- Seats a drone's rotor motor on the end of its arm, as the upper half of a clamp.
- Datum: where the rotor's upright axis crosses the arm's axis; x outward along the arm, y across, z up.
- Arm: carbon tube, 40 mm outside, with a 5.1 mm hole in its top at x 26.
- Motor: flat underside, 116 mm in diameter, at z 30. M4 threads at x ±22, y ±36, and a 5.1 mm locating hole at x 26. Cooling air enters it at y ±49.
- Lower clamp halves: two straps, each 32 mm long, centred at x ±30. M5 screws come up through them at y ±27.
- Motor and saddle must not turn round the tube.
- Loads: 420 N lift; motor torque 28 N m at peak.
- Outdoors in spray; 1,200 pieces yearly.

Every feature except the holes runs along the arm, so the piece is cut from an extruded 6061 profile. At 1,200 a year the die saves milling the tube's seat and both flanges.

It is 92 mm long and covers both straps. Its lower edges stop 0.75 mm above the tube's centre, so the clamp closes on the tube before the halves can meet. The lower flanges are 13 mm thick and threaded M5 right through.

The upper flanges, 4.5 mm thick, carry the motor. Each of its four screws takes 105 N at 16 mm from the root, which is only about 11 MPa. They end at y ±41, which leaves the motor's air inlets open.

A reamed hole at x 26 holds a 5 mm dowel. It reaches down into the tube's wall and up into the motor, so it fixes the angle of both and keeps the clamp from sliding off.

The part in build123d (millimetres):

```python
"""Motor saddle."""

import math
from collections import namedtuple
from build123d import *

TUBE_D = 40
SADDLE_L = 92
SADDLE_TOP = 30
STRAP_X = 30
CLAMP_Y = 27
CLAMP_GAP = 0.75
BASE_SCREWS = (22, 36)
SADDLE_WEB = 24
DOWEL_X = 26
DOWEL_D = 5
Bore = namedtuple("Bore", "at along d depth tap ream flat lead pitch", defaults=(0, False, False, 0, None))
PITCH = {3: 0.5, 4: 0.7, 5: 0.8, 6: 1.0, 8: 1.25, 24: 2.0}
UP, DOWN = (0, 0, 1), (0, 0, -1)


def drilled(bores):
    """Cuts holes with their drill points. A tapped one has its thread's diameter for the length "tap"."""
    for b in bores:
        r = (b.d - (b.pitch or PITCH[b.d]) if b.tap else b.d) / 2
        wall = [(b.d / 2, -0.01), (b.d / 2, b.tap), (r, b.tap)] if 0 < b.tap < b.depth else [(b.d / 2, -0.01)]
        r = wall[-1][0]
        if b.lead:
            wall[:1] = [(b.d / 2 + b.lead, -0.01), (b.d / 2, b.lead)]
        tip = 0 if b.flat else r * math.tan(math.radians(31))
        section = Wire.make_polygon([(x, 0, z) for x, z in [(0, -0.01), *wall, (r, b.depth), (0, b.depth + tip)]])
        add(Plane(origin=b.at, z_dir=b.along) * Solid.revolve(Face(section), 360, Axis.Z), mode=Mode.SUBTRACT)


def outline(points, plane=Plane.XY):
    """A closed sketch through (x, y) or (x, y, corner radius)."""
    with BuildSketch() as sketch:
        Polygon(*[p[:2] for p in points], align=None)
        for p in points:
            if len(p) > 2:
                fillet(sketch.vertices().sort_by_distance((p[0], p[1], 0))[0], p[2])
    face = sketch.face()
    return plane * (face if face.normal_at().Z > 0 else -face)


def grid(x, y, centre=0):
    return [(centre + i * x, j * y) for i in (-1, 1) for j in (-1, 1)]


def clamp_section(half):
    with BuildSketch() as section:
        add(outline([*half, *[(-p[0], *p[1:]) for p in reversed(half)]]))
        Circle(TUBE_D / 2, mode=Mode.SUBTRACT)
    return section.face()


def saddle_section():
    return clamp_section([(32, CLAMP_GAP, 0.5), (32, 14, 1), (21, 14, 3), (17, 21, 3), (20, 25.5, 2), (41, 25.5, 0.5), (41, SADDLE_TOP, 0.5), (13, SADDLE_TOP, 0.5), (12, SADDLE_WEB, 2)])


SADDLE_HOLES = [*[Bore((x, y, CLAMP_GAP), UP, 5, 15.5, 15.5) for x, y in grid(STRAP_X, CLAMP_Y)], *[Bore((x, y, SADDLE_TOP), DOWN, 4.5, 5.5) for x, y in grid(*BASE_SCREWS)],
                Bore((DOWEL_X, 0, SADDLE_WEB), DOWN, DOWEL_D - 0.02, 6, ream=True)]

with BuildPart() as saddle:
    extrude(Plane.YZ * saddle_section(), SADDLE_L / 2, both=True)
    drilled(SADDLE_HOLES)

result = saddle.part
```
